A dust filter's side walls are 3 mm stainless sheet under suction, and bow inward too far. Each wall needs support.

- The flat part of the wall is 751 deep and 760 high. It ends below at a bend and above at a horizontal plate; both hold it.
- Suction: up to 6 kPa.
- The outside is covered with insulation, so the support goes inside. There, a sliding rail passes 34 mm from the wall.
- Dusty gas with NOx and acid traces, up to 130 °C. Dust should find few ledges.
- One for each of two walls: 80 a year.

Unsupported, a clamped wall of this size bows about 5 mm. An upright rib at half depth cuts the free width to about 375, and the bow of each half, beyond the rib's own, to about 0.6 mm.

The rib carries half the wall's load: 0.006 × 375 = 2.25 N/mm. Over 760 mm that makes a moment of 2.25 × 760² / 8 = 162,000 N mm. A flat bar of 8 × 30 on edge has a modulus of 1200 mm³, so the stress is 135 MPa even without the wall's help, below the yield of 316L.

Its 30 mm of height leave 4 mm to the rail, more than the rib's own bow of about 3 mm at most. Its 760 mm of length reach from the bend to the plate. Standing upright, it offers dust no ledge but its small top end, which the plate covers. It is laser-cut from 8 mm 316L sheet.

CAD program (build123d, mm):

```python
"""Wall rib. Halves the span of a side wall against the blower's suction."""

from build123d import *

def both(size):
    return (-size, size)


CUT = Mode.SUBTRACT
HOPPER_Z = 720
WALL_RIB_W = 30
WALL_RIB_T = 8
HEADER_Z = 1480


def pierce(points, d):
    """Round holes in the open sketch."""
    with Locations(*points):
        Circle(d / 2, mode=CUT)


def patch(us, vs, r=0, mode=Mode.ADD):
    """A rectangle between two pairs of edges, in the open sketch."""
    with Locations((sum(us) / 2, sum(vs) / 2)):
        if r:
            RectangleRounded(abs(us[1] - us[0]), abs(vs[1] - vs[0]), r, mode=mode)
        else:
            Rectangle(abs(us[1] - us[0]), abs(vs[1] - vs[0]), mode=mode)


us = both(WALL_RIB_W / 2)
vs = (0, HEADER_Z - HOPPER_Z)
t = WALL_RIB_T
holes = ()
windows = ()
r = 0
plane = Plane.XZ

with BuildPart() as piece:
    with BuildSketch(plane):
        patch(us, vs, r)
        for d, points in holes:
            pierce(points, d)
        for window in windows:
            patch(*window, mode=CUT)
    extrude(amount=t)

result = piece.part
```
